A drone's 4.5 kg battery slides in from the tail and rests on this part, which hangs between tank and frame; at full thrust with no spray aboard, the pack presses on it with about 140 N. From the pack's centre, x to the nose and y to port: four brackets hold it from below by M4 screws at (±94.4, ±123.4) mm; two guide rails are fixed on top by M3 screws at (±60, ±107.5) mm; the pack's floor, 198 mm wide, must stop with its front edge at x = 112, clear of two lugs that stick out beyond it at y = ±42 to ±54. A sprung 5 mm pin at (−127, 62) reaches 5 mm below the pack and must rise by itself as the pack arrives, then drop in and lock; hands reach in here at every battery change, and 1,000 are needed a year.

One sheet can be floor, stop and latch plate, so I laser cut 1.52 mm 5052-H32, which bends well, and fold it.

At the front an 80 mm wide flap stands up 14 mm, and the pack's front edge stops against the inside of its bend. The flap ends at y = ±40, inside the two lugs. At the tail two 30 mm tongues slope down at 25°. The pack's floor rides up on both, and the port one lifts the pin. Its slope is 15 mm long and falls over 6 mm, more than the 5 mm that the pin stands out. The pin then drops into a 5.6 mm hole, 11 mm in front of the bend.

The floor is 228 mm wide, enough for the rails, and only four small lobes reach out to the brackets. Four windows of 76 × 70 mm save about 85 g, and the strips between them still carry the pack. Plain laser-cut edges and square corners would cut the hands that reach in here. So all cut edges have a 0.3 mm chamfer, put on while the sheet is flat, and the corners of the tongues and the flap have a 3 mm radius.

The part in CadQuery (millimetres):

```python
"""Battery tray."""

import math
import cadquery as cq

ARM_Z = 450
SIDES = (1, -1)
CORNERS = ((1, -1), (1, 1), (-1, 1), (-1, -1))  # front right, front left, rear left, rear right
CLEAR = {3: 3.4, 4: 4.5, 5: 5.5}
PLATE_T, PLATE_GAP = 1.9, 49
DECK_Z = ARM_Z - PLATE_GAP / 2
BELLY_Z = DECK_Z - PLATE_T
FOOT_D = 28
LEG_TOP, LEG_FOOT = cq.Vector(74, 126, BELLY_Z), cq.Vector(123, 258, FOOT_D / 2)
LEG_RUN = LEG_FOOT - LEG_TOP
LEG_LEAN = LEG_RUN.getAngle(cq.Vector(0, 0, -1))  # radians
LEG_TURN = math.atan2(LEG_RUN.y, LEG_RUN.x)
EAR_W = 12
EAR_X = 20.5
BRACKET_H = 17.5
BRACKET_HOLE = (18, 14)
TRAY_Z, TRAY_T, TRAY_W, TRAY_STOP = 312, 1.52, 228, 14
RAMP_X, RAMP_L, RAMP_W, RAMP_ANGLE = -138, 15, 30, 25  # two tongues slope down to meet the pack and lift its latch pin
EDGE_BREAK, TRAY_CORNER = 0.3, 3  # chamfer on all cut edges, radius on the corners of tongues and flap: hands reach in here
BATTERY = (224, 186, 84)
RAIL_SCREW = (60, 107.5)
LATCH_X = -127
LATCH_Y = 62
LATCH_PIN = 5


def on_leg(z):
    """How far down a leg a clamp sits whose bracket reaches up to z."""
    return (BELLY_Z - z + BRACKET_H - EAR_X * math.sin(LEG_LEAN)) / math.cos(LEG_LEAN)


# Bracket hole seen from the top of its leg: outward along the lean, and sideways
OUT = on_leg(TRAY_Z) * math.sin(LEG_LEAN) - EAR_X * math.cos(LEG_LEAN) - BRACKET_HOLE[0]
ASIDE = EAR_W / 2 + BRACKET_HOLE[1]
TRAY_SCREW = (
    LEG_TOP.x + OUT * math.cos(LEG_TURN) + ASIDE * math.sin(LEG_TURN),
    LEG_TOP.y + OUT * math.sin(LEG_TURN) - ASIDE * math.cos(LEG_TURN),
)
RAIL_SPOTS = [(sx * RAIL_SCREW[0], sy * RAIL_SCREW[1]) for sx, sy in CORNERS]
TRAY_FRONT, STOP_W = BATTERY[0] / 2 + 2 * TRAY_T, 80
TRAY_SPOTS = [(sx * TRAY_SCREW[0], sy * TRAY_SCREW[1]) for sx, sy in CORNERS]

start = TRAY_FRONT - 2 * TRAY_T

# Floor with a lug at each bracket
tray = cq.Workplane("XY").rect(BATTERY[0] - 8, TRAY_W).extrude(TRAY_T).edges("|Z").fillet(6)
lugs = (
    cq.Workplane("XY")
    .pushPoints([(x, y - math.copysign(10, y)) for x, y in TRAY_SPOTS])
    .rect(22, 36)
    .extrude(TRAY_T)
    .edges("|Z")
    .fillet(8)
)
tray = tray.union(lugs)

# Tongues, bent down at the rear
ramp = math.radians(RAMP_ANGLE)
bend_end = (RAMP_X - TRAY_T * math.sin(ramp), -TRAY_T + TRAY_T * math.cos(ramp))
for side in SIDES:
    tongue = (
        cq.Workplane("XZ", origin=(0, side * LATCH_Y, 0))
        .moveTo(0, 0)
        .lineTo(RAMP_X, 0)
        .tangentArcPoint(bend_end, relative=False)
        .polarLine(RAMP_L, 180 + RAMP_ANGLE)
        .polarLine(TRAY_T, 90 + RAMP_ANGLE)
        .polarLine(RAMP_L, RAMP_ANGLE)
        .tangentArcPoint((RAMP_X, TRAY_T), relative=False)
        .lineTo(0, TRAY_T)
        .close()
        .extrude(RAMP_W / 2, both=True)
    )
    tray = tray.union(tongue)

# Stop flap, bent up at the front
stop = (
    cq.Workplane("XZ")
    .moveTo(0, 0)
    .lineTo(start, 0)
    .tangentArcPoint((TRAY_FRONT, 2 * TRAY_T), relative=False)
    .lineTo(TRAY_FRONT, TRAY_STOP)
    .lineTo(TRAY_FRONT - TRAY_T, TRAY_STOP)
    .lineTo(TRAY_FRONT - TRAY_T, 2 * TRAY_T)
    .tangentArcPoint((start, TRAY_T), relative=False)
    .lineTo(0, TRAY_T)
    .close()
    .extrude(STOP_W / 2, both=True)
)
tray = tray.union(stop)

# Windows and holes
windows = cq.Workplane("XY").rarray(100, 98, 2, 2).rect(76, 70).extrude(TRAY_T).edges("|Z").fillet(12)
tray = tray.cut(windows)
for d, spots in ((CLEAR[4], TRAY_SPOTS), (CLEAR[3], RAIL_SPOTS), (LATCH_PIN + 0.6, [(LATCH_X, LATCH_Y)])):
    tray = tray.cut(cq.Workplane("XY").pushPoints(spots).circle(d / 2).extrude(TRAY_T))

flap_corners = tray.edges("|X and >Z")
tongue_corners = tray.faces("<X").edges("not |Y")
tray = tray.newObject(flap_corners.vals() + tongue_corners.vals()).fillet(TRAY_CORNER)

# Picks the floor's cut edges, not the bend lines; from there the chamfer runs on round tongues and flap
tray = (
    tray.edges()
    .filter(lambda edge: round(edge.Center().z, 3) in (0, TRAY_T) and RAMP_X + 1 < edge.Center().x < start - 1)
    .chamfer(EDGE_BREAK)
)

result = tray
```
